Inside a breaker, a moulded toggle has to carry one end of two main springs over centre, through a part that rocks on two 5.9 mm studs set in frame plates 34 mm apart. From the pivot, with x toward OFF and z toward the toggle (mm), the toggle's seat, 18.2 wide, is at z 50.5 with an M4 screw from below; the springs, 9.6 thick and 9.25 either side of the middle, pull with 93 N each on a 4 pin at z 43.7; a second 4 pin crosses at (15, 29.4). The middle contact arm's 4 pin, reaching 16.5 either side of the middle, lies at (-15, -17) with the contacts shut and moves clear to (-10.7, -4.1) as they open. If the contacts weld, it stays at the first place, and must stop the part 3.5° past upright toward OFF, against 15 N m from the hand; 2,000 are made a year.

The legs have to pass between springs and frame: the springs end 14.05 from the middle, the frame begins at 17. A U of 2 mm sheet, 33.4 wide outside, leaves 0.65 inside and 0.3 outside. It is laser cut, bent, and both legs are reamed in one line, so that the cross pins sit square.

The stop sets the material. 15 N m at 22.7 from the pivot is 660 N, or 330 N on each leg's toe. Where the toe is about 9.5 wide, 13.7 from the load, that makes 330 x 13.7 / (2 x 9.5² / 6) = 150 MPa. S355 keeps a margin of two; soft deep-drawing sheet might yield.

Each toe reaches 25.5 from the pivot, past the arm's pin, and its edge is angled to meet it at 3.5°. The legs are 14 wide at the pivot and 18 at the roof, where they fit the toggle's seat, with an elbow out to the second pin. The roof has a 4.5 hole for the screw.

The model, in build123d:

```python
"""Handle yoke. One pin across it anchors the main springs; the other, in its elbow, carries the return spring and resets the cradle. Its toes bar OFF while the contacts are shut."""

from math import asin, atan2, cos, degrees, dist, radians, sin
from build123d import *

CUT, KEEP = Mode.SUBTRACT, Mode.INTERSECT
XY, YZ, XZ = Plane.XY, Plane.YZ, Plane.XZ


def span(size, middle=0):
    return middle - size / 2, middle + size / 2


def turned(point, about, angle):
    """A point of a plane, turned about another."""
    x, y, a = point[0] - about[0], point[1] - about[1], radians(angle)
    return about[0] + x * cos(a) - y * sin(a), about[1] + x * sin(a) + y * cos(a)


def polar(start, length, angle):
    return turned((start[0] + length, start[1]), start, angle)


def heading(a, b):
    return degrees(atan2(b[1] - a[1], b[0] - a[0]))


CLEAR_M4 = 4.5
ARM_SHUT = (-23, 27)
SHAFT_D = 6
PIN_D = 4
FRAME_Y = 17
HANDLE_AT = (-8, 44)
YOKE_T, YOKE_R, YOKE_Y = 2, 2, 14.7
YOKE_EYE, YOKE_W, YOKE_H = 14, 18, 50.5
HANDLE_WELDED = 3.5  # with the contacts welded shut, the yoke's toes meet the middle arm's pin here, short of OFF
TOE_ANGLE = heading(HANDLE_AT, ARM_SHUT) + degrees(asin(PIN_D / 2 / dist(HANDLE_AT, ARM_SHUT))) + HANDLE_WELDED
TOE_R, TOE_SPREAD = (9, 25.5), 14
ANCHOR_R, RESET_R, RESET_ANGLE = 43.7, 33, 27


def level(plane, at):
    """The plane, moved to a coordinate of the axis that it is square to."""
    return plane.offset(at * sum(plane.z_dir))


def pull(sketch, plane, ends, mode, taper=0):
    way = plane.z_dir * sum(plane.z_dir) * (1 if ends[1] > ends[0] else -1)
    faces = [f if f.normal_at().dot(way) > 0 else -f for f in sketch.faces()]
    extrude(faces, abs(ends[1] - ends[0]), dir=way, taper=taper, mode=mode)


def plate(corners, ends, plane=XY, mode=Mode.ADD, taper=0):
    """Extrudes an outline; a corner's third number is its radius."""
    if sum(a[0] * b[1] - a[1] * b[0] for a, b in zip(corners, corners[1:] + corners[:1])) < 0:
        corners = corners[::-1]
    with BuildSketch(level(plane, ends[0])) as sketch:
        with BuildLine():
            Polyline([c[:2] for c in corners], close=True)
        make_face()
        for c in corners:
            if len(c) > 2 and c[2]:
                fillet(sketch.vertices().sort_by_distance((*c[:2], 0))[0], c[2])
    pull(sketch.sketch, plane, ends, mode, taper)


def rounds(centres, d, ends, plane=XY, mode=Mode.ADD, taper=0):
    with BuildSketch(level(plane, ends[0])) as sketch:
        with Locations(*centres):
            Circle(d / 2)
    pull(sketch.sketch, plane, ends, mode, taper)


def holes(centres, d, ends, plane=XY, taper=0):
    rounds(centres, d, ends, plane, CUT, taper)


def beside(line, distance):
    """The corners of a line that runs so far to the left of another, each with the angle that it turns by."""
    ways = [heading(a, b) for a, b in zip(line, line[1:])]
    bends = [(after - before + 180) % 360 - 180 for before, after in zip(ways[:1] + ways, ways + ways[-1:])]
    return [(polar(point, distance / cos(radians(bend / 2)), before + bend / 2 + 90), bend) for point, before, bend in zip(line, ways[:1] + ways, bends)]


def fold(middle, t, r, ends, plane, mode=Mode.ADD, taper=0):
    """Sheet of thickness t along a middle line, bent with the inside radius r."""
    left, right = ([(*point, 0 if abs(bend) < 0.01 else r if bend * side > 0 else r + t) for point, bend in beside(middle, side)] for side in span(t))
    plate(left + right[::-1], ends, plane, mode, taper)


AXIS = [(0, 0)]
YOKE_HOLES = [((0, 0), SHAFT_D), ((0, ANCHOR_R), PIN_D), (polar((0, 0), RESET_R, 90 - RESET_ANGLE), PIN_D)]

leg, roof, eye, half, width = YOKE_Y + YOKE_T / 2, YOKE_H - YOKE_T / 2, YOKE_EYE / 2, YOKE_W / 2, span(2 * FRAME_Y)
x, z = polar((0, 0), RESET_R, 90 - RESET_ANGLE)
elbow = [(eye, z - 18, 3), (x + 5, z - 3, 4), (x + 5, z + 5, 4), (half, z + 12, 4)]
root, tip = TOE_R
toe = [(*polar((0, 0), root, TOE_ANGLE), 3), (*polar((0, 0), tip, TOE_ANGLE), 1), (*polar((0, 0), tip, TOE_ANGLE + TOE_SPREAD), 2), (eye, -root, 6)]
with BuildPart() as yoke:
    fold([(-leg, -tip), (-leg, roof), (leg, roof), (leg, -tip)], YOKE_T, YOKE_R, span(2 * tip), YZ)
    plate([(-eye, 0, eye), *toe, *elbow, (half, YOKE_H), (-half, YOKE_H), (-half, z)], width, XZ, KEEP)
    for centre, d in YOKE_HOLES:
        holes([centre], d, width, XZ)
    holes(AXIS, CLEAR_M4, span(YOKE_T, roof))

result = yoke.part
```
